A circuit board in a closed drone hull makes 10 W and has no heat sink. A sink stands on the next wall, round a corner. Carry up to 7 W to it with a rise of no more than 10 K.

Datum: middle of the board's hole pattern, on the wall's inner face; x toward the corner, y up.

- Board: 59 × 83 mm, on four standoffs on a 52 × 76 mm rectangle. Its underside is 6 mm from the wall. The standoffs press into 4.2 mm holes in this piece.
- A soft pad of 3 W/mK, 47 × 35 mm and 4.5 mm thick, with its middle at (4.5, 12.5), wants 3.5 mm between board and this piece.
- The sink's back meets the wall's plane at x = 33.9 and turns inward by 75°.
- It has M2.5 threads 21.4 mm from that corner, at y = −30 and 6.
- Other units start 30 mm from the corner.
- 150 a year.

This is a heat conductor first, so I choose nearly pure aluminium, 1050-H14, which also bends easily. The 6 mm under the board less 3.5 mm for the pad leaves 2.5 mm of thickness.

I reckon the path from the pad's middle to the screws, which press this piece onto the sink: about 51 mm. At 85 mm high, it has a resistance of 0.051 / (220 × 0.085 × 0.0025) = 1.1 K/W. Seven watts cost 7.6 K. The pad adds 0.0035 / (3 × 0.047 × 0.035) = 0.7 K/W, another 5 K. So the board stands about 13 K over the sink, 3 K more than allowed. Before this is made, the pad must be changed for an equally soft one of 8 W/mK: that costs 1.9 K, and the whole comes to 9.5 K. One of 6 W/mK would leave it at 10.1 K.

One flat leg lies on the wall. The other, 28 mm long, laps onto the sink's back and ends 2 mm short of its neighbours. It is bedded in heat paste, as an air gap of 0.1 mm there would cost over 10 K more. The bend is 75° with an inner radius of 2.5 mm, equal to the thickness.

The blank is laser-cut and bent. Two standoff holes lie about 2 mm from the start of the bend and would be pulled out of round, so the standoffs' holes are drilled afterwards.

CAD program (CadQuery, mm):

```python
"""Service plate. It lies on the wall behind the service board, and is bent round the hull's corner onto the controller sink's back."""

import math
import cadquery as cq

WALL = 2
BOW, BEAM, STERN = (38, -105.5), (104.5, 9.7), (10.2, 104)  # corners of the plan
CONTROLLER_FLANGE = (76, 85, 3.5)
SERVICE_PLATE, SERVICE_LAP, SERVICE_LAP_SCREWS = (-30.5, 85, 2.5), 28, [(-24, -28), (-24, 8)]  # free edge, height, thickness
CLINCH = (4.2, 6)
TALL_HOLES = (52, 76)
CLEAR = {1.6: 1.8, 2: 2.4, 2.5: 2.9, 3: 3.4}  # clearance holes


def flank(a, b, along, z, side=1):
    """A place on the outside of a hull wall, with z pointing inward and y up."""
    way = (cq.Vector(b) - cq.Vector(a)).normalized()
    at, inward = cq.Vector(a) + way * along, cq.Vector(-way.y * side, way.x, 0)
    return cq.Location(cq.Plane((side * at.x, at.y, z), cq.Vector(0, 0, 1).cross(inward), inward))


SERVICE_WALL = flank(BOW, BEAM, 94, 89.5, -1)
CONTROLLER_WALL = flank(BEAM, STERN, 46, 87.5, -1)
SERVICE_BACK = SERVICE_WALL * cq.Location((0, 0, WALL))
CONTROLLERS = CONTROLLER_WALL * cq.Location((0, 0, WALL + CONTROLLER_FLANGE[2]))
LAP = SERVICE_BACK.inverse * CONTROLLERS  # the controller sink's back, seen from the service plate
SERVICE_BEND = cq.Plane(LAP).xDir.getAngle(cq.Vector(1, 0, 0))  # radians
lap_x, _, lap_z = LAP.toTuple()[0]
SERVICE_CORNER = lap_x - lap_z / math.tan(SERVICE_BEND)

edge, high, t = SERVICE_PLATE
way = cq.Vector(math.cos(SERVICE_BEND), math.sin(SERVICE_BEND), 0)
end = cq.Vector(SERVICE_CORNER, 0, 0) + way * SERVICE_LAP
inner_end = end + cq.Vector(-way.y, way.x, 0) * t
inner_corner = SERVICE_CORNER - t * math.tan(SERVICE_BEND / 2)

plate = (
    cq.Workplane("XZ")
    .polyline([(edge, 0), (SERVICE_CORNER, 0), (end.x, end.y), (inner_end.x, inner_end.y), (inner_corner, t), (edge, t)])
    .close()
    .extrude(high / 2, both=True)
    .edges(cq.selectors.NearestToPointSelector((SERVICE_CORNER, 0, 0)))
    .fillet(2 * t)
    .edges(cq.selectors.NearestToPointSelector((inner_corner, 0, t)))
    .fillet(t)
)
plate = plate.edges().filter(lambda e: abs(e.Length() - t) < 0.01).fillet(2)

plate = (
    plate.copyWorkplane(cq.Workplane("XY", origin=(0, 0, t)))
    .rarray(*TALL_HOLES, 2, 2)
    .circle(CLINCH[0] / 2)
    .cutBlind(-t)
)
plate = (
    plate.copyWorkplane(cq.Workplane(cq.Plane(LAP * cq.Location((0, 0, t)))))
    .pushPoints(SERVICE_LAP_SCREWS)
    .circle(CLEAR[2.5] / 2)
    .cutBlind(-t)
)

result = plate
```
